This is the root of a robot hand: it joins the hand's chassis to a socket on the arm. 20 a year.

Datum: the coupling's axis, and the face where hub and socket meet.

Arm side: the socket's bore is 26 mm and runs right through, 19 mm; its rim is 38 mm across and stands 10 mm out of its flange. Four M5 cone-point screws enter radially, 5 mm from the face, at 0°, 90°, 180° and 270°. They must pull the faces together. A 3.1 mm hole at 16 mm radius and 45° sets the angle.

Hand side: the chassis is a 4 mm plate, 35.5 mm wide, with its upper face on the axis, starting 8.3 mm from the datum face. Two ribs stand on it, their inner faces 29.5 mm apart. Two cover halves close round the hub in a 40.1 mm bore, each held by an M3 screw 4 mm from the datum face.

Payload and the hand's own weight make about 2.5 N m here.

Everything on the arm side is round and must share one axis, so the hub is turned from 6061, then milled.

The spigot is 25.98 mm in diameter and fits the bore with 0.02 mm of play. It alone centres the hand; a 3 mm dowel only finds the angle. The four cone seats sit 4.7 mm from the face, 0.3 mm nearer the hand than the screws, so tightening draws the shoulder home. A 19 mm bore lightens the spigot.

The collar is 40 mm across and 8 mm thick, and takes the covers and their screws. From it an 8 mm ledge reaches 18 mm under the chassis. Four M4 threads in two rows, 9.5 mm apart, carry the moment: 2,500 / 9.5 = 263 N, or about 130 N a screw. At 10 mm from the centre line, the heads clear the ribs. Two 3 mm dowels locate the plate.

The part in build123d (millimetres):

```python
"""Wrist hub."""

import math
from build123d import *

M3 = 3
M4 = 4
PRESS = 0.02
CHASSIS_T = 4
SOCKET_D, SOCKET_L, SPIGOT_D, SPIGOT_BORE, BEVEL, PILOT_PLAY = 38, 10, 26, (19, 16), 0.5, 0.02
CONE_SEAT = 4.6
CONE_PILOT = 2
CONE_DRAW = 0.3
HUB_X, HUB_D, HUB_COLLAR, HUB_L, LEDGE_T = -162, 40, 8, 18, 8
HUB_ROWS = (4.5, 14)
HUB_SCREW_Y = 10
HUB_DOWEL = 3


def polar(radius, angle, centre=(0, 0)):
    return centre[0] + radius * math.cos(math.radians(angle)), centre[1] + radius * math.sin(math.radians(angle))


def shape(*corners, radius=0):
    """A polygon, with all its corners rounded if a radius is given."""
    area = sum(a[0] * b[1] - b[0] * a[1] for a, b in zip(corners, corners[1:] + corners[:1]))
    with BuildSketch() as outline:
        Polygon(*(corners if area > 0 else corners[::-1]), align=None)
        if radius:
            fillet(outline.vertices(), radius)
    return outline.sketch


def oblong(x0, x1, y0, y1, radius=0):
    return shape((x0, y0), (x1, y0), (x1, y1), (x0, y1), radius=radius)


def disc(radius, *centres):
    with BuildSketch() as outline:
        with Locations(*(centres or [(0, 0)])):
            Circle(radius)
    return outline.sketch


def slab(sketch, low, high, mode=Mode.ADD, on=Plane.XY):
    """Extrudes a sketch between two heights over a plane, into the piece being built."""
    extrude(on.offset(low) * sketch, amount=high - low, dir=on.z_dir, mode=mode)


def holes(d, *centres, low=-60, high=60, on=Plane.XY):
    slab(disc(d / 2, *centres), low, high, Mode.SUBTRACT, on)


def turned(*profile):
    """Revolves a profile of (radius, z) about z, into the piece being built."""
    revolve(Plane.XZ * shape(*profile), Axis.Z)


HUB_BOLTS, HUB_DOWELS = [[(HUB_X + x, y) for x in HUB_ROWS for y in across] for across in ((-HUB_SCREW_Y, HUB_SCREW_Y), (0,))]
CLOCK_PIN = polar((SOCKET_D + SPIGOT_D) / 4, 45)
CONE_SCREWS = [Rot(Z=angle) * Pos(0, 0, -SOCKET_L / 2) * Rot(Y=90) for angle in range(0, 360, 90)]  # z outward from the coupling's axis

r, spigot, end = HUB_D / 2, (SPIGOT_D - PILOT_PLAY) / 2, HUB_COLLAR + HUB_L
with BuildPart() as hub:
    turned((0, -SOCKET_L), (spigot - BEVEL, -SOCKET_L), (spigot, BEVEL - SOCKET_L), (spigot, 0), (r - BEVEL, 0), (r, BEVEL), (r, end - BEVEL), (r - BEVEL, end), (0, end))
    slab(oblong(-HUB_D, HUB_D, -CHASSIS_T, HUB_D), HUB_COLLAR, end, Mode.SUBTRACT)  # ledge for the chassis
    slab(oblong(-HUB_D, HUB_D, -HUB_D, -CHASSIS_T - LEDGE_T), HUB_COLLAR, end, Mode.SUBTRACT)
    for d, points in ((M4, HUB_BOLTS), (HUB_DOWEL - PRESS, HUB_DOWELS)):
        holes(d, *[(y, x - HUB_X + HUB_COLLAR) for x, y in points], low=0, on=Plane.XZ)
    holes(M3, (0, HUB_COLLAR / 2), low=r - 8, on=Plane.XZ)
    holes(M3, (0, HUB_COLLAR / 2), high=8 - r, on=Plane.XZ)
    holes(SPIGOT_BORE[0], high=SPIGOT_BORE[1] - SOCKET_L)
    holes(HUB_DOWEL - PRESS, CLOCK_PIN)
    for seat in (Plane(Pos(0, 0, CONE_DRAW) * screw).offset(spigot) for screw in CONE_SCREWS):
        with Locations(seat.offset(BEVEL)):
            CounterSinkHole(CONE_PILOT / 2, CONE_SEAT / 2 + BEVEL, CONE_SEAT / 2 + BEVEL, 90)

result = hub.part
```
